This part fixes an indoor cabling box to the building and holds six keystone jacks. Datum: mounting-face centre, y toward the ports, z up.

Jacks sit at x = ±13.5, ±40.5, ±67.5, lugs down, in holes 14.78–15.04 × 19.30–19.61 with edges 1.22–1.54 thick. Bodies are 16.7 wide; noses end 8.1 forward, at y = 45.9.

The cover's 166 × 92 edge rests at z = 9.4; wall 2.2, port openings to z = 23.6, ceiling 30. At x = ±54 its tongues reach 7.4 lower, 5.5 wide beside the ports, 11 opposite; barbs stand 0.8 out, with 45° backs starting 5 below the edge, and spring in 0.7. A 9 × 2.5 key hangs at x = −83, y = 25.

Screws are 4 mm, ties 3.6 wide. Each port bears 30 N in and 50 N out or up; each tie, 50 N toward −y. UL 94 V-0; 50,000 a year.

Six accurate holes, four catches and six tie points in one piece, 50,000 times a year, call for injection moulding, here in V-0 ABS.

The holes are 14.9 × 19.45 in a 1.4 plate, near the middle of their ranges. The plate alone would yield under a plug's push: 30 × 15.4 / 8 = 58 Nmm on 1.06 mm³ is 54 MPa. A 4.5 mm hood in front of the top bar cuts that to about 5. Gussets and low ribs lead the load to three screw bosses at y = 21, and two more holes hold the far side.

The cover stands on a ledge inside a 10 mm rim. Its pockets leave 1 mm behind each tongue, enough for the 0.7 spring. Each cable is tied to a bridge with a tunnel at least 4.2 wide.

Floor windows let the core form the catches and tunnels, so one slide, for the port openings, is enough. The ledge is cored from below to keep its walls thin.

The part in CadQuery (millimetres):

```python
"""Base."""

import cadquery as cq
from math import radians, tan

LENGTH, DEPTH, HEIGHT = 170, 96, 32
PORTS, PITCH = 6, 27
WALL = 2.2
FLOOR, ROOF, RIB, ROOT_R, PLAY = 2, 2, 1.2, 0.5, 0.3
DRAFT, RIB_DRAFT, SHUT_DRAFT = 1, 0.5, 3  # degrees: walls, ribs, and where steel shuts on steel
BASE_R, RIM_H, RIM_R = 5, 10, 1.3
SEAT, LEDGE_W = 9.4, 4.8  # the ledge that the cover stands on: its height, and its width with the rim
SKIRT, GROOVE_W, GROOVE_H = 1.7, 1.5, 7.9  # the ledge is cored from below
SCREW_D, BOSS_D = 4.5, 8  # for wall screws of 4
SCREW_X, BOSS_Y, SCREW_Y = 2 * PITCH, 21, -30  # three bosses between the frames, two holes on the cable side
NICK_W = 18  # a finger reaches under the cover's edge at the left end
INSET = 2
COVER_R = 3
COVER_L = LENGTH - 2 * INSET
COVER_D = DEPTH - 2 * INSET
ROOM_R = 1.6
PORT_W = 15.4
PORT_R = 1
KEY_W, KEY_H, KEY_Y, STUB = 9, 2.5, 25, 0.7  # a tab under the left end keys the cover and hides its gate's stub
HOLE_W, HOLE_H, HOLE_R, PLATE = 14.9, 19.45, 0.8, 1.4
NOSE, JACK_W, HOOK_H = 8.2, 17.4, 1.4  # a jack's room: before the plate, across, and over the hole for its latch
SILL, FRAME_W, FRAME_H, FRAME_Y = 7, 20.4, HEIGHT - ROOF - PLAY, COVER_D / 2 - NOSE
HOOD_L, GUSSET_L, RIB_L = 4.5, 13, 44
PIER_GAP = 0.7  # a pier between two ports gives so far until it meets the frames' cheeks
BRIDGE_W, BRIDGE_L, BRIDGE_Y, TUNNEL_L = 5, 10, -19, 5
POST_W, POST_T, POST_LEAD = 8, 1.2, 2
POST_H, POST_DEEP, POST_Y = 14.5, 5.5, -37
CABLE_TONGUE_W, PORT_TONGUE_W = 11, 5.5
TONGUE_X = 2 * PITCH
BARB = 0.8
BARB_DROP = 5
LEAD_OUT = 45
PRELOAD, CATCH_GAP = 0.07, 0.1  # the barbs are drawn so far into their catches, whose noses stand so far off the tongues
POCKET_GAP, POCKET_BACK = 0.5, WALL + 1
NICK, KEY = (cq.Location((-COVER_L / 2, y, 0), (0, 0, 1), 90) for y in (0, KEY_Y))  # on the cover's left face, with +y outward
BOSSES = [(x, BOSS_Y) for x in (-SCREW_X, 0, SCREW_X)]


def lean(height, angle=DRAFT):
    return height * tan(radians(angle))


def ports(y=0):
    return [((i - (PORTS - 1) / 2) * PITCH, y) for i in range(PORTS)]


def catches():
    """Each catch's width and place: on the cover's outer face, with +y outward."""
    return [(width, cq.Location((0, 0, 0), (0, 0, 1), turn) * cq.Location((x, COVER_D / 2, 0)))
            for width, turn in ((CABLE_TONGUE_W, 180), (PORT_TONGUE_W, 0)) for x in (-TONGUE_X, TONGUE_X)]


def ramp(out, shift=0, level=0):
    """The point (y, z) that lies so far out on a barb's sloped back; with a shift inward, on its catch."""
    return out, level - BARB_DROP + (BARB - shift - out) / tan(radians(LEAD_OUT))


def placed(part, places):
    """Copies of a part at the given points or locations."""
    return cq.Workplane().pushPoints(places).eachpoint(lambda loc: part.val().moved(loc))


def rounded(length, depth, radius):
    return cq.Sketch().rect(length, depth).vertices().fillet(radius)


def arch(plane, width, height, radius):
    """An upright outline that stands on the plane's origin, with its two upper corners rounded."""
    return (
        plane.moveTo(-width / 2, 0)
        .lineTo(width / 2, 0)
        .lineTo(width / 2, height - radius)
        .tangentArcPoint((-radius, radius))
        .lineTo(radius - width / 2, height)
        .tangentArcPoint((-radius, -radius))
        .close()
    )


def blade(profile, width, root, tip, draft=SHUT_DRAFT):
    """A profile (y, z) that is width across at the height root, and narrows toward the height tip."""
    wide, narrow = width / 2, width / 2 - lean(abs(tip - root), draft)
    wedge = (
        cq.Workplane("XZ")
        .polyline([(-wide, root), (wide, root), (narrow, tip), (-narrow, tip)])
        .close()
        .extrude(DEPTH, both=True)
    )
    return cq.Workplane("YZ").polyline(profile).close().extrude(width, both=True).intersect(wedge)


def frame():
    """The block of a keystone frame, whose plate has its front at y = 0. Its sides run on behind as gussets and low ribs;
    in front they are cheeks that carry a hood over the top bar and back the cover's piers."""
    toe, boss = NOSE - WALL, BOSS_Y - FRAME_Y - BOSS_D / 2
    side = [(-RIB_L, FLOOR), (toe, FLOOR), (toe, SEAT), (toe - PIER_GAP, SEAT), (HOOD_L, FRAME_H),
            (-PLATE - RIB, FRAME_H), (-GUSSET_L, SEAT), (boss, SEAT)]
    thinning = lean(FRAME_H - SILL, RIB_DRAFT)
    bay = [(-RIB_L, 0), (-PLATE - lean(SILL, RIB_DRAFT), 0), (thinning - PLATE, FRAME_H), (-RIB_L, FRAME_H)]
    return blade(side, FRAME_W, FLOOR, FRAME_H, RIB_DRAFT).cut(
        blade(bay, JACK_W + 2 * thinning, FRAME_H, 0, RIB_DRAFT))


def mouths(reach=NOSE + 2 * INSET):
    """The keystone holes, and the flared mouths that lead to them through rim, ledge and cheeks."""
    flare = lean(reach, SHUT_DRAFT)
    mouth = (
        arch(cq.Workplane("XZ", origin=(0, reach, -flare)),
             PORT_W + 2 * flare, HOLE_H + HOOK_H + 2 * flare, PORT_R + flare)
        .extrude(reach, taper=SHUT_DRAFT)
        .rotate((0, 0, 0), (1, 0, 0), -RIB_DRAFT)  # parallel to the plate's drafted back
    )
    hole = arch(cq.Workplane("XZ", origin=(0, PLATE, 0)), HOLE_W, HOLE_H, HOLE_R).extrude(2 * PLATE)
    return placed(mouth.union(hole), [(x, y, SILL) for x, y in ports(FRAME_Y)])


def post():
    """A guide for the cover; its guiding face lies at y = 0 and looks toward +y."""
    hollow = (
        cq.Workplane(origin=(0, -POST_T - POST_DEEP / 2, POST_H))
        .rect(POST_W - 2 * RIB, POST_DEEP)
        .extrude(FLOOR - POST_H, taper=RIB_DRAFT)
    )
    lead = (
        cq.Workplane("YZ")
        .polyline([(0, POST_H - POST_LEAD), (0, POST_H), (-POST_T / 2, POST_H)])
        .close()
        .extrude(POST_W, both=True)
    )
    return (
        cq.Workplane(origin=(0, -POST_DEEP / 2, FLOOR))
        .rect(POST_W, POST_DEEP)
        .extrude(POST_H - FLOOR, taper=RIB_DRAFT)
        .cut(hollow)
        .cut(lead)
    )


def pockets():
    """What is sunk into the ledge from above: room for the tongues to bend, for the key, and for a finger."""
    nose = ramp(CATCH_GAP, PRELOAD, SEAT)
    low = SEAT - KEY_H - POCKET_GAP
    tongue = [(-POCKET_BACK, nose[1]), nose, (PLAY + CATCH_GAP, RIM_H), (-POCKET_BACK, RIM_H)]
    key = [(-POCKET_BACK, low), (STUB, low), (STUB + lean(RIM_H - low), RIM_H), (-POCKET_BACK, RIM_H)]
    nick = [(lean(RIM_H - FLOOR) - WALL, FLOOR), (2 * INSET, FLOOR), (2 * INSET, RIM_H), (-WALL, RIM_H)]
    return [*(placed(blade(tongue, width + 2 * POCKET_GAP, RIM_H, nose[1]), [place]) for width, place in catches()),
            placed(blade(key, KEY_W + 2 * POCKET_GAP, RIM_H, low), [KEY]),
            placed(blade(nick, NICK_W, RIM_H, FLOOR, DRAFT), [NICK])]


def coring():
    """All that is hollowed from the base's underside."""
    inner, back = SKIRT + GROOVE_W - lean(GROOVE_H), -POCKET_BACK
    nose, heel = ramp(CATCH_GAP, PRELOAD, SEAT), ramp(BARB + CATCH_GAP, PRELOAD, SEAT)
    catch = [(back - lean(nose[1], SHUT_DRAFT), 0), (heel[0] + lean(heel[1]), 0), heel, nose, (back, nose[1])]
    ledge = NOSE + INSET - LEDGE_W
    window = [(-lean(SILL, RIB_DRAFT), 0), (ledge, 0), (ledge - lean(SILL), SILL), (0, SILL)]

    # the groove under the ledge
    core = (
        cq.Workplane(origin=(0, 0, GROOVE_H))
        .placeSketch(rounded(LENGTH - 2 * inner, DEPTH - 2 * inner, BASE_R - inner))
        .extrude(-GROOVE_H, taper=DRAFT)
    )
    part = (
        cq.Workplane()
        .placeSketch(rounded(LENGTH - 2 * SKIRT, DEPTH - 2 * SKIRT, BASE_R - SKIRT))
        .extrude(GROOVE_H, taper=DRAFT)
        .cut(core)
        .faces(">Z")
        .edges()
        .fillet(ROOT_R)
    )

    # it is lower under the ports and the key
    part = part.cut(
        cq.Workplane(origin=(0, 0, GROOVE_H))
        .pushPoints(ports(DEPTH / 2))
        .rect(FRAME_W, 2 * LEDGE_W)
        .pushPoints([KEY])
        .rect(KEY_W + 2 * POCKET_GAP + 2 * SKIRT, 2 * LEDGE_W)
        .extrude(SILL - FLOOR - GROOVE_H, taper=DRAFT)
    )

    # and stops a wall short of the catches and the nick
    stops = [(width + 4 * POCKET_GAP + 2 * RIB, place) for width, place in catches()]
    for width, place in [*stops, (NICK_W + 2 * SKIRT, NICK)]:
        part = part.cut(
            cq.Workplane(origin=(0, 0, GROOVE_H))
            .pushPoints([place])
            .rect(width, 2 * LEDGE_W)
            .extrude(-GROOVE_H, taper=DRAFT)
        )

    for width, place in catches():  # the barbs bear on the sloped roofs of these windows
        part = part.union(placed(blade(catch, width + 4 * POCKET_GAP, 0, nose[1]), [place]))

    # windows from sill to ledge, for the jacks' lugs
    part = part.union(placed(blade(window, HOLE_W, 0, SILL, DRAFT), ports(FRAME_Y)))

    # tunnels for the cable ties
    tunnels = (
        cq.Workplane()
        .pushPoints(ports(BRIDGE_Y))
        .rect(BRIDGE_W + RIB, TUNNEL_L)
        .extrude(SEAT - FLOOR, taper=SHUT_DRAFT)
    )
    screws = (
        cq.Workplane()
        .pushPoints([(-SCREW_X, SCREW_Y), (SCREW_X, SCREW_Y)])
        .circle(SCREW_D / 2)
        .extrude(FLOOR)
    )
    bores = (
        cq.Workplane()
        .pushPoints(BOSSES)
        .circle(SCREW_D / 2 + lean(SEAT))
        .extrude(SEAT, taper=DRAFT)
    )
    return part.union(tunnels).union(screws).union(bores)


guide = INSET + WALL + PLAY
recess = (
    cq.Workplane(origin=(0, 0, RIM_H))
    .placeSketch(rounded(COVER_L + 2 * PLAY, COVER_D + 2 * PLAY, COVER_R + PLAY))
    .extrude(SEAT - RIM_H, taper=DRAFT)
)
room = (
    cq.Workplane(origin=(0, 0, SEAT))
    .placeSketch(rounded(LENGTH - 2 * LEDGE_W, DEPTH - 2 * LEDGE_W, ROOM_R))
    .extrude(FLOOR - SEAT, taper=DRAFT)
    .faces("<Z")
    .edges()
    .fillet(2 * ROOT_R)
)
base = (
    cq.Workplane()
    .placeSketch(rounded(LENGTH, DEPTH, BASE_R))
    .extrude(RIM_H, taper=DRAFT)
    .faces(">Z")
    .edges()
    .fillet(RIM_R)
    .cut(recess)
    .cut(room)
)

base = base.union(placed(frame(), ports(FRAME_Y)))  # keystone frames
base = base.union(
    cq.Workplane(origin=(0, 0, FLOOR))
    .pushPoints(ports(BRIDGE_Y))  # tie bridges
    .rect(BRIDGE_W, BRIDGE_L)
    .pushPoints(BOSSES)  # each screw boss ties the ribs of two frames
    .circle(BOSS_D / 2)
    .pushPoints([NICK * cq.Location((0, -WALL, 0))])  # the wall behind the finger nick
    .rect(NICK_W + 2 * FLOOR, 2 * SKIRT)
    .extrude(SEAT - FLOOR, taper=DRAFT)
)
for side in (-1, 1):  # four posts on the cable side
    end = side * (LENGTH / 2 - guide)
    base = base.union(placed(post(), [
        cq.Location((side * PITCH, guide - DEPTH / 2, 0), (0, 0, 1), 180),
        cq.Location((end, POST_Y, 0), (0, 0, 1), -side * 90),
    ]))
for tool in [*pockets(), mouths(), coring()]:
    base = base.cut(tool)

result = base
```
